- Closes the underside of a robot's screen pod and aims a depth camera at the floor ahead.
- Distances run forward from the robot's axis; heights from the pod's underside.
- Pod: 200 mm wide, front at 302 mm. Its side walls, 195.4 mm apart inside, end on an arc of 39 mm radius centred 260 mm forward and 42 mm up. Its front wall ends 39 mm up, and its front corners are rounded to 5 mm. At the pod's root the side walls flare outward, inside on arcs of 31 mm radius centred 249.8 mm forward and 128.7 mm each side.
- A light ring of 249.7 mm radius lies behind.
- Two M3 threads face down, 253.5 mm forward, 89 mm each side, 2.8 mm up.
- Camera: 80 × 20 × 20 mm, 35 g, M3 threads in both ends 10 mm behind its face. Lenses 8 mm wide and 5.5 mm long, at −29, 0 and 25 mm across. It looks down, tilted 17° forward.
- Visible; wiped with disinfectant. 150 a year.

A curved skin, camera ears and angled lens holes in one piece would need a costly mould. At 150 a year I print it in resin, show face up, and paint it.

The skin is 2.8 mm thick, a quarter round of 42 mm outer radius that continues the pod's front. Its inner radius of 39.2 mm clears the side walls' arcs by 0.2 mm, and its top edge stops 0.2 mm under the front wall. At 200.6 mm wide it covers the walls' ends to within 0.5 mm a side. Square top corners would stand out 2 mm from the pod's rounded ones, so the pod's 5 mm rounding runs straight on down the skin and fades out 22 mm up. Below that the outer edges are square, like the side walls' own, and are sanded to 0.5 mm before painting. A flat part, 195 mm wide, fits between the walls and runs back to the light ring with 0.4 mm to spare. Where the side walls flare at the root, straight sides would leave an opening up to 6 mm wide on each side. So the flat part has a wing on each side that follows the flare with a 0.3 mm gap, on an arc of 31.3 mm radius, and the light ring with 0.4 mm. It is cut off where it gets narrower than 1 mm. Past its tip a slit stays, which narrows from 1.7 mm to 0.3 mm over 9 mm.

Two 4 mm ears take the camera by its ends. At 80 mm apart they would leave the 80 mm camera no room for the print's scatter or for paint. They stand 80.4 mm apart, and their inner faces are masked. The ears alone don't set the camera's angle: its two screws lie on one line, and it could turn about them. So two ribs 4 mm wide rise from the skin to the camera's face, one on each side of the middle lens hole, with their tops at the 17° tilt. The camera is pressed on them while its screws are tightened, so its angle is then printed in and needs no adjustment. The ribs lie behind the lens tips, out of the picture. The lens tips stop 2 mm behind the outer surface, inside 19 mm holes. That leaves 5.5 mm beside each lens, so the skin stays out of the picture. Two countersunk holes take the M3 screws flush from below.

The model, in build123d:

```python
"""Pod chin."""

import math
from build123d import *

WALL = 3
CAMERA_L = 80
CAMERA_W = 20
LENSES = (-29, 0, 25)
RING_R = 249.7
POD_W = 200
NOSE_X = 302
CHIN_R = 42
CHIN_X, CHIN_TOP, CHIN_EYE, CHIN_LOOK, CHIN_SCREW = NOSE_X - CHIN_R, 39, 19, 17, (253.5, 89)
COLLAR_EDGE = 5  # rounding of the pod's corners
FLARE_R, FLARE_SPOTS = 31, [(249.8, 128.7), (249.8, -128.7)]  # inside of the side walls' flare
WING_Y = 106.5  # the wings end there, 1 mm wide
EAR_PLAY = 0.2  # room at each end of the camera for the print's scatter
RIB_Y = 12.5  # between the lens holes
CLEAR = {3: 3.4, 4: 4.5, 5: 5.5, 6: 6.6, 8: 9, 12: 13}
SUNK_HEAD = {3: 6.72, 4: 8.96, 6: 13.44}  # ISO 10642
SUNK_EXTRA = 0.28  # a countersink is this much wider than its head
LOW = (Align.CENTER, Align.CENTER, Align.MIN)
HIGH = (Align.CENTER, Align.CENTER, Align.MAX)
CUT = Mode.SUBTRACT
FLIP = Rot(180, 0, 0)


def below(spots, z):
    return [Pos(x, y, z) * FLIP for x, y in spots]


CHIN_SPOTS = [(CHIN_SCREW[0], side * CHIN_SCREW[1]) for side in (1, -1)]
CHIN_PLACE = Pos(CHIN_X, 0, CHIN_R) * Rot(0, 180 - CHIN_LOOK, 0)
CHIN_CAMERA = CHIN_PLACE * Pos(0, 0, CHIN_R - 7.5)
CAMERA_ENDS = [Pos(0, side * CAMERA_L / 2, -CAMERA_W / 2) * Rot(-90 * side, 0, 0) for side in (1, -1)]


def camera_ears(place, reach):
    """Two ears that the depth camera is screwed between; they reach that far ahead of its face."""
    for end in CAMERA_ENDS:
        with Locations(place * Pos(0, math.copysign(CAMERA_L / 2 + EAR_PLAY + 2, end.position.Y), reach)):
            Box(14, 4, CAMERA_W - 4 + reach, align=HIGH)
        with Locations(place * end):
            Cylinder(CLEAR[3] / 2, 5, align=LOW, mode=CUT)


skin = WALL - 0.2
with BuildPart() as part:
    with BuildSketch(Plane.XZ):
        with Locations((CHIN_X, CHIN_R)):
            Circle(CHIN_R)
            Circle(CHIN_R - skin, mode=CUT)
        Polygon((CHIN_X + 0.2, -1), (NOSE_X + 1, -1), (NOSE_X + 1, CHIN_TOP - 0.2), (CHIN_X + 0.2, CHIN_TOP - 0.2), align=None, mode=Mode.INTERSECT)
    extrude(amount=POD_W / 2 + 1, both=True)
    with BuildSketch(Plane.XY.offset(-1)):  # trims the skin's sides, and runs the pod's rounded corners on down it
        with Locations((NOSE_X, 0)):
            RectangleRounded(2 * CHIN_R, POD_W + 0.6, COLLAR_EDGE, align=(Align.MAX, Align.CENTER))
    extrude(amount=CHIN_R, mode=Mode.INTERSECT)
    with BuildSketch():  # the flat under the pod, up to the light ring, with a wing into each flare
        with Locations((FLARE_SPOTS[0][0], 0)):
            Rectangle(CHIN_R, 2 * WING_Y, align=(Align.MAX, Align.CENTER))
        with Locations(*FLARE_SPOTS):
            Circle(FLARE_R + 0.3, mode=CUT)
        with Locations((CHIN_X + 0.4, 0)):
            Rectangle(CHIN_R, POD_W - 2 * WALL + 1, align=(Align.MAX, Align.CENTER))
        Circle(RING_R + 0.4, mode=CUT)
    extrude(amount=skin)
    camera_ears(CHIN_CAMERA, 5)
    with Locations(*[CHIN_CAMERA * Pos(0, side * RIB_Y, 5) for side in (1, -1)]):  # ribs that set the camera's tilt
        Box(CAMERA_W - 2, 4, 5, align=HIGH)
    for y in LENSES:
        with Locations(CHIN_PLACE * Pos(0, y, CHIN_R)):
            Cylinder(CHIN_EYE / 2, 12, mode=CUT)
    with Locations(*below(CHIN_SPOTS, 0)):
        CounterSinkHole(CLEAR[3] / 2, (SUNK_HEAD[3] + SUNK_EXTRA) / 2, WALL, 90)

result = part.part
```
